- Hangs a cable cleat from a steel arm at the back of a power supply, and so takes the weight of two heater cables off their terminals.
- Datum: midway between the arm's two M8 threads, on the arm's side face. The threads are 36 apart, level; the arm is 10 thick and 40 high.
- The arm reaches out through an opening of only 18 x 48 in a board, which is fitted after the arm.
- The cleat is clamped by two M8 bolts, also 36 apart, 165 below the datum. Its back lies 10 out from the arm's face.
- The cables pull down with 600 N together, 55 out from the arm's face.
- Room: a hood's floor is 212 below; a live pad's underside is 50 above.
- Indoor air; 200 pieces a year.

An arm with a leg welded on wouldn't pass the 18 x 48 mm opening. So the leg is a separate plate, bolted to the arm once the board is on.

It is a plain flat of 60 x 10 mm, 205 mm long. The 10 mm fill the space between arm and cleat. The cables hang 50 mm from its middle plane and bend it with 600 x 50 = 30 N m. Across two holes 42 mm of width remain, or 700 mm3, which gives 43 MPa, far below the yield of S235.

Four 9 mm holes for M8 repeat the 36 mm spacing above and below, 12 mm from the edges. The plate ends 20 mm beyond each pair, so it stays 27 mm above the hood's floor and 30 mm below the live pad.

Sawn flat bar with four drilled holes is the cheapest form. It is zinc plated, since it is fitted after the frame has been coated.

CAD program (build123d, mm):

```python
"""Cleat hanger. Bolted to the arm once the board is on.

The origin is midway between the cleat's two holes, on the face toward the arm: 165 below the brief's datum. x points to the cleat, z up.
"""

from build123d import *

TUBE = 40
BACK_RAIL_ZS = (775, 1315)
HEATER_CLEAT_BOLTS = (-18, 18)
HEATER_CLEAT_Z = 610  # height of the cleat's bolts above the floor; the arm's threads are at 775
ARM_T = 10
HANGER_W = 60
CLEAR = {3: 3.4, 4: 4.5, 5: 5.5, 6: 6.6, 8: 9, 10: 11, 12: 13.5, 16: 17.5}
X, Y, Z = Vector(1, 0, 0), Vector(0, 1, 0), Vector(0, 0, 1)
UP = (Align.CENTER, Align.CENTER, Align.MIN)
CUT = Mode.SUBTRACT


def at(point, way=Z, across=None):
    """A place whose z points along way and whose x along across."""
    return Location(Plane(point, x_dir=across or (Y if abs(way.X) > 0.5 else X), z_dir=way))


def block(x0, x1, y0, y1, z0, z1, mode=Mode.ADD):
    with Locations(((x0 + x1) / 2, (y0 + y1) / 2, (z0 + z1) / 2)):
        Box(abs(x1 - x0), abs(y1 - y0), abs(z1 - z0), mode=mode)


def drill(d, points, way, depth, mode=CUT):
    with Locations(*[at(point, way) for point in points]):
        Cylinder(d / 2, depth, align=UP, mode=mode)


drop = BACK_RAIL_ZS[0] - HEATER_CLEAT_Z
with BuildPart() as hanger:
    block(0, ARM_T, -HANGER_W / 2, HANGER_W / 2, -TUBE / 2, drop + TUBE / 2)
    drill(CLEAR[8], [(0, y, z) for y in HEATER_CLEAT_BOLTS for z in (0, drop)], X, ARM_T)

result = hanger.part
```
